A ring magnet at the tail of a motor shaft tells the driver where the rotor stands. It needs a carrier. Datum: the shaft's shoulder, z toward the tail's end.

- Shaft stub: 11.98 mm, from z = 0 to 12. It has a flat 0.5 deep from z = 5.5 to the end.
- Magnet: 26 outside, 20 bore, 5 long, with a flat in the bore 9.5 from the axis. It belongs between z = 1.5 and 6.5, its flat on the same side as the shaft's.
- A fixed holder with a bore of 27 surrounds the magnet. Later a board with a 22 mm hole comes over the tail, between z = 7.5 and 9.1.
- The angle between magnet and shaft must not shift at 3,000 rpm in either direction.
- The carrier must come off for bearing changes.

Quantity: 3,000 a year.

Angle is what matters here, so flats set it on both sides. The hub's body is 19.95 mm with a flat at 9.45, which lets the magnet slide on in only one position, with room for adhesive. An M3 set screw at z = 9 bears on the shaft's flat and clocks the hub.

The screw has to miss the magnet, which ends at 6.5; its hole starts at 7.5. It is tightened before the board goes on. The wall there is 3.45 mm, nearly seven turns of thread. Backing the screw out frees the hub, which a press fit wouldn't allow.

A flange 23 across and 1.5 thick sets the magnet's height and stays inside the magnet's outline, clear of the holder. The body passes the board's hole with 1 mm all round.

The hub is 12 long, as the stub. I turn it from free-cutting brass, which taps cleanly and needs no coating.

CAD program (build123d, mm):

```python
"""Sensor hub."""

from build123d import *

LEAD_IN = 0.5
GLUE = 0.05
STUB_D = 12
STUB_Z, SHAFT_END = 160.5, 172.5
RING_ID = 20
HUB_FLANGE_D, HUB_FLANGE_T, HUB_SCREW_Z = 23, 1.5, 9
RING_FLAT = 9.5  # a flat in the middle of a north pole clocks the ring to the set screw


def outline(points, plane=Plane.XY):
    """A closed outline through (u, v) or (u, v, corner radius)."""
    with BuildSketch(plane) as sketch:
        with BuildLine():
            Polyline(*[p[:2] for p in points], close=True)
        make_face()
        for u, v, radius in (p for p in points if len(p) == 3):
            fillet(sketch.vertices().sort_by_distance((u, v, 0))[0], radius)
    return sketch.sketch


def section(points):
    """Half a section through the axis, as (radius, z)."""
    return outline(points, Plane.XZ)


HUB_L = SHAFT_END - STUB_Z
HUB_D, HUB_FLAT = RING_ID - GLUE, RING_FLAT - GLUE

bore, body, flange = STUB_D / 2, HUB_D / 2, HUB_FLANGE_D / 2
with BuildPart() as hub:
    revolve(section([(bore + LEAD_IN, 0), (flange, 0), (flange, HUB_FLANGE_T), (body, HUB_FLANGE_T), (body, HUB_L - LEAD_IN), (body - LEAD_IN, HUB_L),
                     (bore, HUB_L), (bore, LEAD_IN)]), Axis.Z)
    with Locations((0, HUB_FLAT, HUB_FLANGE_T)):
        Box(HUB_D, 1, HUB_L, align=(Align.CENTER, Align.MIN, Align.MIN), mode=Mode.SUBTRACT)
    with BuildSketch(Plane.XZ):  # M3 set screw
        with Locations((0, HUB_SCREW_Z)):
            Circle(1.5)
    extrude(amount=-HUB_D, mode=Mode.SUBTRACT)

result = hub.part
```
